A drone's direct-drive propeller motor needs a shaft that ties rotor and propeller to two bearings and takes up to 170 N of lift at 4,500 rpm, in spray and wash water. Measured up from the lower bearing's underside, the 12 x 24 x 6 bearings lie at 0 to 6 and 27 to 33 mm with a loose spacer between their inner rings, the rotor's 4 mm web (bore 12.00) at 38 to 42, a propeller adapter (bore 12) at 42 to 54 and the propeller's hub (bore 12) at 54 to 69; a washer under an M5 screw closes the stack below, and a 4 mm washer under an M6 screw holds the propeller above. Torque passes from rotor to propeller through separate pins, not through this shaft; 600 a year.

With the torque carried elsewhere, the shaft only locates, clamps and pulls. That allows free-cutting stainless 303, turned in one piece, which needs no coating on its fits.

A 15 mm collar from 33 to 38 mm does two jobs: the upper inner ring bears on its underside and the rotor's web on its top. The shaft starts 0.3 mm above the lower ring's face, so the end screw clamps washer, rings, spacer and collar, and the force passes no balls.

The bearing length is 12.008 mm for a light press. The web's seat is 12.04, so the rotor is pressed on 0.04 tight, and above it the shaft drops to 11.96 so that adapter and propeller slide on by hand. It ends at 68 mm, 1 mm below the hub's top, so that the M6 screw clamps the propeller and not the shaft. The lift puts 170 N on the M5 screw, about 12 MPa over its 14 mm².

The model, in CadQuery:

```python
"""Motor shaft, upright along z. The lower bearing's underside lies at z = 11 (POD_TOP), so heights here are 11 mm more than those measured from it."""

import cadquery as cq

PITCH = {3: 0.5, 4: 0.7, 5: 0.8, 6: 1, 8: 1.25, 10: 1.5}  # ISO coarse threads
LEAD_IN = 0.5
JOURNAL_PRESS = 0.008
POD_TOP = 11
BELL_TOP = 53
BELL_T = 4
HUB_TOP = 44
MOTOR_BEARING = (12, 24, 6, 15.8)  # 6901: bore, outside, width, inner ring
SHAFT_D, SHAFT_TOP, SHAFT_COLLAR, SHAFT_THREADS = MOTOR_BEARING[0], 79, 15, (10, 13)


def drill(z, way, d, depth):
    return cq.Workplane("XY", origin=(0, 0, z)).circle(d / 2).extrude(way * depth)


def tapped(z, way, d, depth):
    """A blind thread, with the tap drill two pitches deeper."""
    return drill(z, way, d, depth).union(drill(z, way, d - PITCH[d], depth + 2 * PITCH[d]))


SHAFT_LOW, SHAFT_SEAT_R = POD_TOP + 0.3, (SHAFT_D + JOURNAL_PRESS) / 2
MOTOR_SHAFT = [(0, SHAFT_LOW), (SHAFT_D / 2 - LEAD_IN, SHAFT_LOW), (SHAFT_SEAT_R, SHAFT_LOW + LEAD_IN), (SHAFT_SEAT_R, HUB_TOP), (SHAFT_COLLAR / 2, HUB_TOP),
               (SHAFT_COLLAR / 2, BELL_TOP - BELL_T), (SHAFT_D / 2 + 0.02, BELL_TOP - BELL_T), (SHAFT_D / 2 + 0.02, BELL_TOP - 0.5), (SHAFT_D / 2 - 0.02, BELL_TOP),
               (SHAFT_D / 2 - 0.02, SHAFT_TOP - LEAD_IN), (SHAFT_D / 2 - 0.02 - LEAD_IN, SHAFT_TOP), (0, SHAFT_TOP)]

shaft = (
    cq.Workplane("XZ")
    .polyline(MOTOR_SHAFT)
    .close()
    .revolve(360, (0, 0, 0), (0, 1, 0))
    .cut(tapped(SHAFT_LOW, 1, 5, SHAFT_THREADS[0]))
    .cut(tapped(SHAFT_TOP, -1, 6, SHAFT_THREADS[1]))
)

result = shaft
```
